Fingers pull this sleeve back to free a coolant connector from its plug. Positions are from the plane of the locking balls, minus toward the hose.

- Eight 3.175 mm balls reach out to a 17.2 mm circle when parted and must hold the sleeve back. When they can sink, it moves forward by at least 2 mm, presses them in to 16 mm and keeps them there against 31 N each. That load must not shift it.
- It slides on a 15.85 mm tube and on an 18.8 mm collar from -22.2 to -16.2.
- A 21 mm tail ends at -22.2 and stops the sleeve 0.5 mm behind its parted position.
- A spring, 18.4 mm outside, stands on the collar's front. It is 11.5 mm long when parted and pushes with 10 to 13 N.
- A snap ring at +3.3, of 1.6 mm wire on a 16 mm centre circle, is fitted last and stops forward travel.
- Outside diameter up to 30 mm; complete connector under 45 g; 5,000 a year.

The balls decide the bore. A plain 16 mm cylinder holds them in, so their load acts squarely outward and cannot drive the sleeve. Ahead of it a 30° ramp opens to 18.2 mm. Parted, the ramp rests on the balls; released, it cams them in, and after 3.2 mm it lands on the snap ring. A 0.8 mm lead at the front guides that ring into place.

Behind the lock bore, a 19.1 mm pocket houses the spring and runs on the collar. The rear skirt, 21.4 mm inside and 4.5 mm deep, slips over the tail, and its shoulder is the back stop.

Fingers get a 27 mm flange, standing well above the 21.5 mm barrel. The shallow band leaves 0.8 mm of wall over the pocket, so the second chucking uses soft jaws. I turn it from 6061-T6 for low mass and hard anodise it, because both balls and tube rub on it.

The model, in FreeCAD:

```python
"""Release sleeve, along z from its hose end (z = 0) toward the mouth. Parted, the plane of the balls lies at z = 26.2.

TAIL_L, FLOOR_Z, SLEEVE_AT, HOUSING_AT, LENGTH and BALL_X are places along the whole connector, from its hose end.
SNAP_Z and BALL_Z count from HOUSING_AT.
"""

from math import cos, radians, sin, tan
import FreeCAD as App
import Part
from FreeCAD import Vector

PLAY = 0.15  # off the shaft in the close fits; the hard anodising takes up 0.08 of it
EDGE = 0.2
ROOT_R = 0.3
TAIL_L = 44.5  # its end lies under the sleeve
FLOOR_Z = 25.5
SLEEVE_AT, SLEEVE_L, SLEEVE_REAR_D = 40.5, 30.5, 23
FLANGE_D, FLANGE_FROM, FLANGE_TO, FLANGE_R = 27, 1.5, 3.6, 0.6
COLLAR_D, COLLAR_FROM, COLLAR_TO = 22.3, 5.2, 6.8
BARREL_D, BARREL_TO = 21.5, 24
BAND_D, BAND_FROM, BAND_TO, STEP_L = 20.7, 11.6, 17.2, 0.5
NECK_D, NECK_FROM, NECK_TO = 19.9, 25.8, 27.1
RIM_D, RIM_FROM, RIM_EDGE = BARREL_D, 27.9, 0.3
PULL = 0.5  # it can be drawn so much further back
SKIRT_BORE, POCKET_BORE, POCKET_L, LOCK_BORE, FREE_BORE = 21.4, 19.1, 21.5, 16, 18.2
RAMP, RAMP_R = radians(30), 1  # cams the balls in, and rests on the snap ring when locked
SNAP_LEAD = 0.8  # lets the snap ring into its groove
FOOT_L = 1.2
FOOT_PLAY = 0.1
LENGTH = 72.4  # the mouth
HOUSING_AT = FLOOR_Z + FOOT_L + FOOT_PLAY
HOUSING_L = LENGTH - HOUSING_AT
NOSE_BORE = 11
SNAP_WIRE = 1.6
SNAP_Z = HOUSING_L - 1.5 * SNAP_WIRE
BALL_D = 3.175
BALL_Z = SNAP_Z - 3.3
NOSE_D = NOSE_BORE - PLAY
SKIRT_L = TAIL_L + PULL - SLEEVE_AT
BALL_X, BALL_CIRCLE = HOUSING_AT + BALL_Z, NOSE_D + BALL_D


def ramp_start(circle, d):
    """How far behind the middle of a ball or wire on that circle the sleeve's ramp starts when it touches."""
    return ((circle - LOCK_BORE) / 2 + d / 2 / cos(RAMP)) / tan(RAMP)


RAMP_Z, RAMP_L = BALL_X - SLEEVE_AT - ramp_start(BALL_CIRCLE, BALL_D), (FREE_BORE - LOCK_BORE) / 2 / tan(RAMP)
SLEEVE_GRIP = [(SLEEVE_REAR_D, 0), (FLANGE_D, FLANGE_FROM, FLANGE_R)]
SLEEVE_BARREL = [(FLANGE_D, FLANGE_TO, FLANGE_R), (COLLAR_D, COLLAR_FROM, ROOT_R), (COLLAR_D, COLLAR_TO), (BARREL_D, COLLAR_TO + STEP_L),
                 (BARREL_D, BAND_FROM), (BAND_D, BAND_FROM + STEP_L), (BAND_D, BAND_TO), (BARREL_D, BAND_TO + STEP_L),
                 (BARREL_D, BARREL_TO), (NECK_D, NECK_FROM), (NECK_D, NECK_TO, ROOT_R), (RIM_D, RIM_FROM),
                 (RIM_D, SLEEVE_L - RIM_EDGE), (RIM_D - 2 * RIM_EDGE, SLEEVE_L)]
SLEEVE_POCKET = [(SKIRT_BORE + 2 * EDGE, 0), (SKIRT_BORE, EDGE), (SKIRT_BORE, SKIRT_L), (POCKET_BORE + 2 * EDGE, SKIRT_L),
                 (POCKET_BORE, SKIRT_L + EDGE), (POCKET_BORE, POCKET_L), (LOCK_BORE + 2 * EDGE, POCKET_L), (LOCK_BORE, POCKET_L + EDGE)]
SLEEVE_LOCK = [(LOCK_BORE, RAMP_Z, RAMP_R), (FREE_BORE, RAMP_Z + RAMP_L), (FREE_BORE, SLEEVE_L - SNAP_LEAD), (FREE_BORE + 2 * SNAP_LEAD, SLEEVE_L)]


def rounding(before, corner, after, radius):
    """The start, middle and end of the arc that rounds a corner."""
    back, ahead = (before - corner).normalize(), (after - corner).normalize()
    half = back.getAngle(ahead) / 2
    reach = radius / tan(half)
    middle = corner + (back + ahead).normalize() * (radius / sin(half) - radius)
    return corner + back * reach, middle, corner + ahead * reach


def turned(outside, inside):
    """The solid that sweeps about z between two outlines."""
    outline = outside + inside[::-1]
    points = [Vector(p[0] / 2, 0, p[1]) for p in outline]
    edges = []
    last = points[-1]
    for i, p in enumerate(outline):
        if len(p) == 3:
            start, middle, end = rounding(points[i - 1], points[i], points[i + 1], p[2])
            edges.append(Part.LineSegment(last, start).toShape())
            edges.append(Part.Arc(start, middle, end).toShape())
            last = end
        else:
            edges.append(Part.LineSegment(last, points[i]).toShape())
            last = points[i]
    section = Part.Face(Part.Wire(edges))
    return section.revolve(Vector(0, 0, 0), Vector(0, 0, 1), 360)


result = turned(SLEEVE_GRIP + SLEEVE_BARREL, SLEEVE_POCKET + SLEEVE_LOCK)
Part.show(result)
```
